Job: the fixed axle for the chain pulleys at the head of a stacker's mast. 150 a year.

It passes through four steel lugs, each 15 mm thick with a 25.25 mm hole, centred 24 and 74 mm either side of the middle. The outermost faces are therefore 163 mm apart, and beyond each there are 20 mm of free room for whatever holds the axle. The axle's own way out, to either side, runs 7 mm behind the mast's rails, and is clear once the inner mast is propped up by 70 mm, above the heads of the lift cylinders.

Midway between each pair of lugs a pulley turns on a ball bearing of 25 mm bore and pushes down with 13.7 kN. An acetal cable pulley with a 25.1 mm bore turns directly on the axle between the inner lugs, without grease.

The axle must not creep endways, and fitters must be able to draw it out to change a bearing.

Each pulley sits in the middle of a 50 mm span. Taken as simply supported, the axle bends with 13.7 kN × 50 / 4 = 171 N m, which gives 112 MPa in a solid 25 mm bar. Any good steel would carry that. The acetal pulley decides the surface: it rubs straight on the axle, so the axle should be hard and smooth.

Ground, hardened shaft steel to h6 comes that way from the bar. It slides through the bearings and lugs, and its diameter needs no machining. On the lathe it is only faced to 163 mm, flush with the outer lugs, chamfered by 0.5 mm to find its way through four holes, and tapped.

Both ends have an M10 thread, 21 mm deep. A disc wider than the lug's hole, screwed to each end, keeps the axle in place. With both discs off, it draws out by a screw in its end; a disc left on the leading end could catch on the rails. The drilled ends stop short of the pulleys' middle planes, where bending is greatest.

The part in OpenSCAD (millimetres):

```openscad
// Pulley axle.
// Ground shaft steel, h6.

$fn = 96;
eps = 0.01;

PITCH = 1.5;  // M10
PULLEY_Y = 49;
PULLEY_AXLE = 25;
LUG_T = 15;
LUG_Y = [PULLEY_Y - 25, PULLEY_Y + 25];
AXLE_HALF = LUG_Y[1] + LUG_T / 2;
edge = 0.5;  // lead-in chamfer

// A blind thread down from z = 0, with the core hole drilled three pitches further.
module tap_blind(d, pitch, depth) {
    core = d - pitch;
    deep = depth + 3 * pitch;
    tip = core / 2 / tan(118 / 2);
    rotate_extrude()
        polygon([
            [0, eps],
            [0, -deep - tip],
            [core / 2, -deep],
            [core / 2, -depth],
            [d / 2, -depth],
            [d / 2, eps]
        ]);
}

// A round bar centred on the origin, both ends chamfered as a lead-in.
module turned(r, half) {
    rotate_extrude()
        polygon([
            [0, -half],
            [r - edge, -half],
            [r, -half + edge],
            [r, half - edge],
            [r - edge, half],
            [0, half]
        ]);
}

module pulley_axle() {
    difference() {
        turned(PULLEY_AXLE / 2, AXLE_HALF);
        for (side = [0, 1])
            mirror([0, 0, side])
                translate([0, 0, AXLE_HALF])
                    tap_blind(10, PITCH, 21);
    }
}

pulley_axle();
```
